- Holds the front tenon of a fin behind the body skin of a flying car prototype, right side.
- Take the tenon's centre, where it meets the skin's outer face, as datum.
- Tenon: 50 wide, 2 thick ABS sheet, reaching 18 inward.
- Skin: 2.5 mm ABS with a clearance slot about 62 × 9. Its inner face leans about 17° across the tenon's thickness and is almost square to it along the width.
- Downwash bends the fin; the tenon is pulled outward with about 150 N.
- No fixing may be visible from outside, and the joint is never opened.
- Dry hall, room temperature.
- Needed: one a year.

A 2 mm tenon in a 9 mm slot has nothing to hold it, so the cleat has to grip the tenon and spread its pull over the skin's inner face. I make it a PA12 block, 68 × 32 mm, which overlaps the slot all round.

Its own slot is 50.32 × 2.32 mm: the tenon plus a 0.16 mm glue line on every side. The back lies flush with the tenon's end, which leaves about 15 mm of depth at the middle. Two faces of 50 × 15 mm carry 150 N at 0.1 MPa, so adhesive alone is enough.

The front is cut to the skin's lean, because a square block would touch along one edge only. Powder printing gives the narrow slot and the sloping face in one step. The outer corners are rounded to 3 mm.

The model, in FreeCAD:

```python
"""Right front cleat, in the fin's frame: x runs aft along the fin's chord, y outward along its span.
The tenon's centre at the skin's outer face lies at x = 150, y = about -3, z = 0."""

import FreeCAD as App
import Part
from FreeCAD import Vector

BOND = 0.16  # glue line
FIN_SHEET = 2
TENON = (50, 18)
CLEAT = (68, 32)
ROOT = Vector(150, -2.655, 0)  # the fin's root edge at the tenon's centre
FACE = -5.7907  # y of the cleat's face at the tenon's centre
ALONG, ACROSS = 0.03068, 0.30515  # the face's rise in y along x and z


def fin_cleat():
    """A block with a slot for one tenon, in the fin's frame; its face lies on the inside of the skin."""
    half, high = CLEAT[0] / 2, CLEAT[1] / 2
    bottom, depth = ROOT.y - TENON[1], 2 * TENON[1]
    block = Part.makeBox(CLEAT[0], depth, CLEAT[1], Vector(ROOT.x - half, bottom, -high))
    block = block.makeFillet(3, [e for e in block.Edges if e.BoundBox.YLength > depth / 2])

    length, width = TENON[0] + 2 * BOND, FIN_SHEET + 2 * BOND
    slot = Part.makeBox(length, depth + 2, width, Vector(ROOT.x - length / 2, bottom - 1, -width / 2))

    # everything outward of the skin's inside
    u, v = half + 1, high + 1
    corners = [Vector(ROOT.x + x, FACE + ALONG * x + ACROSS * z, z)
               for x, z in ((-u, -v), (u, -v), (u, v), (-u, v), (-u, -v))]
    outside = Part.Face(Part.makePolygon(corners)).extrude(Vector(0, depth, 0))

    return block.cut(slot).cut(outside)


result = fin_cleat()
Part.show(result)
```
